In a transformer with one winding over the other, a band of insulation fills the space between the output winding's upper end and the bobbin's upper flange. Both ends of that winding leave through it.

- Surface path from input to output winding: 8 mm. The input winding's own margin gives 4.1 mm of it and the edge of the barrier film 0.3 mm.
- The flanges are 44.6 mm apart. Layers of 53 turns, 0.704 mm each, must fit between this band and one of equal height at the lower end.
- Inside, it sits on the barrier: 49.0 x 77.9 mm, corners 9.8 mm. Outside, it must be level with the winding: 60.9 x 90.8 mm, corners 17.3 mm.
- Two sleeved leads, 1.7 mm across, rise through the front head. From the coil's axis, the start is 11.25 mm left and 40.0 mm forward, the finish 11.25 mm right and 44.3 mm forward.
- The start is laid before the first layer, the finish after the last.
- Resin impregnated; up to 130 C.
- 30,000 a year.

Height is the critical size here. The surface path still lacks 8 - 4.1 - 0.3 = 3.6 mm, and the wire leaves (44.6 - 53 x 0.704) / 2 = 3.64 mm at each end. I make the band 3.6 mm high, so the tape's width must be controlled.

It is narrow cloth tape, built up at the winder to the same 6.0 mm as the winding on the long sides. Its outside is then level with the wire.

Each lead gets a channel 1.7 mm wide with a round bottom, the size of its sleeve. The start lead is already there when the taping begins, so the first turns are cut away round it and its channel opens inward, to the barrier. The finish lead comes last, so its channel is cut in the last turns and opens outward. About 4.5 mm of tape remains beside each sleeve, and resin then anchors the leads.

The part in FreeCAD (millimetres):

```python
"""Outer lead margin."""

import math
import FreeCAD as App
import Part
from FreeCAD import Vector

CORE_W = 96
YOKE = CORE_W / 6
WINDOW_H = CORE_W / 2
SEAT_Z = 6
CORE_PLAY = 0.4
YOKE_SEAT = 0.3  # the flanges are thinner inside the windows
BOBBIN_H = WINDOW_H - CORE_PLAY + 2 * YOKE_SEAT
FLANGE_T = 1.8
TUBE_W, TUBE_L, TUBE_R = 35.2, 63, 1.2
PITCH = 7.5
RACK_Y = 35.7
RACK_RIB = 0.3
PRIMARY = {"turns": 700, "wire": 0.5, "volts": 400, "amps": 0.7}  # 11 layers; 1.4 T in the core
SECONDARY = {"turns": 424, "wire": 0.63, "volts": 230, "amps": 1.09}  # 8 layers; 242 V unloaded, 226 V hot at full load
PRIMARY_OD, SECONDARY_OD = 0.566, 0.704  # the most over grade 2 enamel, IEC 60317
INNER_MARGIN, BARRIER_T, OUTER_MARGIN = 4.1, 0.3, 3.6  # together 8 of creepage between the windings
BOW = 1.06  # the layers stand off the tube's flat sides
HEAD_SWELL, CORNER_SWELL = 1.08, 1.25  # they bulge further at the heads, where the leads cross, and round off at the corners
COIL_H = BOBBIN_H - 2 * FLANGE_T
PRIMARY_H, SECONDARY_H = COIL_H - 2 * INNER_MARGIN, COIL_H - 2 * OUTER_MARGIN
PRIMARY_BUILD = math.ceil(PRIMARY["turns"] / (PRIMARY_H // PRIMARY_OD)) * PRIMARY_OD * BOW
SECONDARY_BUILD = math.ceil(SECONDARY["turns"] / (SECONDARY_H // SECONDARY_OD)) * SECONDARY_OD * BOW
SECONDARY_FROM = PRIMARY_BUILD + BARRIER_T
WRAP_FROM = SECONDARY_FROM + SECONDARY_BUILD
TERM_Y = RACK_Y + RACK_RIB
SLEEVE_D = 1.7
LEAD_INSET = 1
LEAD_X = PITCH / 2
SECONDARY_LEADS = [
    {"name": "Secondary start", "net": "SEC 0V", "pole": 1, "side": 1, "off": SECONDARY_FROM + LEAD_INSET, "free": 14},
    {"name": "Secondary finish", "net": "SEC 230V", "pole": 2, "side": -1, "off": WRAP_FROM - LEAD_INSET, "free": 10.5}]
BOBBIN_Z = SEAT_Z + YOKE - YOKE_SEAT
DECK_Z = BOBBIN_Z + BOBBIN_H
OUTPUTS = [App.Placement(Vector(x, -TERM_Y, DECK_Z), App.Rotation(Vector(0, 0, 1), 180)) for x in (-PITCH, PITCH)]
INPUTS = [App.Placement(Vector(x, TERM_Y, DECK_Z), App.Rotation()) for x in (0, 2 * PITCH)]
TERMINALS = OUTPUTS + INPUTS


def rounded_block(width, length, radius, height):
    """A block centred on the z axis, with its upright edges rounded."""
    block = Part.makeBox(width, length, height, Vector(-width / 2, -length / 2, 0))
    upright = [e for e in block.Edges if e.BoundBox.ZLength > height / 2]
    return block.makeFillet(radius, upright)


def make_layer(start, build, height):
    """What is wound on the bobbin, from a distance off its tube."""
    outside, inside = [
        rounded_block(TUBE_W + 2 * off, TUBE_L + 2 * off * HEAD_SWELL, TUBE_R + off * CORNER_SWELL, height)
        for off in (start + build, start)]
    return outside.cut(inside)


def make_outer_margin():
    return make_layer(SECONDARY_FROM, SECONDARY_BUILD, OUTER_MARGIN)


def lead_exit(lead):
    """Where a lead rises from the coil's head, under the middle of its wire slot."""
    place, off = TERMINALS[lead["pole"] - 1], lead["off"]
    x, radius = place.multVec(Vector(lead["side"] * LEAD_X, 0, 0)).x, TUBE_R + off * CORNER_SWELL
    into_corner = max(0, abs(x) + radius - TUBE_W / 2 - off)
    y = TUBE_L / 2 + off * HEAD_SWELL - radius + math.sqrt(radius**2 - into_corner**2)
    return x, y if place.Base.y > 0 else -y


def make_slot(x, y, direction):
    """A round-ended slot for a sleeve, open towards +y or -y."""
    r = SLEEVE_D / 2
    left, right = Vector(x - r, y, 0), Vector(x + r, y, 0)
    reach = Vector(0, direction * SLEEVE_D, 0)
    end = Part.Arc(left, Vector(x, y - direction * r, 0), right).toShape()
    sides = Part.makePolygon([right, right + reach, left + reach, left])
    return Part.Face(Part.Wire([end] + sides.Edges)).extrude(Vector(0, 0, COIL_H))


band = make_outer_margin()
leads = SECONDARY_LEADS

margin = band
for (x, y), opens in zip(map(lead_exit, leads), (-1, 1)):
    margin = margin.cut(make_slot(x, y, 1 if opens * y > 0 else -1))

result = margin
Part.show(result)
```
